A track roller needs a distance piece at each side, between its 6203 bearing and the frame's plate. From the bearing's outer face, the recess in the roller is 40 mm across and 4 mm deep, and the plate stands 16.24 mm away with the roller centred. The piece sits on a 17 mm axle and is clamped by M12 locknuts against the inner ring, whose land is 24.4 mm across; the roller and the outer ring turn round it. The assembled roller is slid up between the plates by hand. Mud and grit pack in here and should be kept off the bearing's rubber seal. Yearly need: 6000.

Grit is what kills a sealed bearing, so the distance piece doubles as a shield. It is turned from S235 bar in one piece and zinc-plated.

A nose 22.2 mm across and 1 mm long bears on the inner ring alone. Behind it a rim 39 mm across and 2.5 thick covers the seal and runs inside the 40 mm recess with about half a millimetre all round. Dirt has to pass that narrow ring first. The rim ends 3.5 mm from the bearing, still within the recess.

The body is 27 mm across, a broad foot on the plate. At 16 mm the piece is 0.24 short of the gap, so the roller slides in freely and the nuts draw the plates onto it. A 0.8 mm chamfer on the outer end leads it in. The 17.5 mm bore passes over the axle.

CAD program (build123d, mm):

```python
"""Roller spacer."""

from build123d import *

LEAD_IN = 0.8
ROLLER_BEARING = (17, 40, 12, 24.4)  # 6203-2RS: bore, outside, width, inner ring's land
IDLER_BEARING = (20, 47, 14, 28.6)  # 6204-2RS
ROLLER_SLEEVE, IDLER_SLEEVE = (17.5, 22.225), (20.5, 25.4)  # bore, outside
ROLLER_SEAT, IDLER_SEAT = 32, 21  # from the middle to a bearing's outer face
ROLLER_STACK = 96  # over both spacers: half a millimetre under the gap between the plates, which the axle's nuts draw in
SHIELD_GAP, SHIELD_T, SPACER_NOSE, SPACER_BODY = 0.5, 2.5, 1, 27  # each spacer's rim runs in the mouth of the seat as a dirt shield
FORK_GAP = 52
UP = (Align.CENTER, Align.CENTER, Align.MIN)
SHIELDS = {"Roller spacer": (*ROLLER_SLEEVE, ROLLER_BEARING[1] - 2 * SHIELD_GAP, SPACER_BODY, ROLLER_STACK / 2 - ROLLER_SEAT),
           "Idler spacer": (*IDLER_SLEEVE, IDLER_BEARING[1] - 2 * SHIELD_GAP, SPACER_BODY + 6, FORK_GAP / 2 - IDLER_SEAT)}


def shield_spacer(bore, nose, shield, body, length):
    """The nose bears on the inner ring alone, the shield covers the bearing's seal, and the chamfered body leads in between the plates."""
    with BuildPart() as collar:
        Cylinder(nose / 2, SPACER_NOSE, align=UP)
        with Locations((0, 0, SPACER_NOSE)):
            Cylinder(shield / 2, SHIELD_T, align=UP)
            Cylinder(body / 2, length - SPACER_NOSE, align=UP)
        chamfer(collar.edges().group_by(Axis.Z)[-1], LEAD_IN)
        Hole(bore / 2)
    return collar.part


result = shield_spacer(*SHIELDS['Roller spacer'])
```
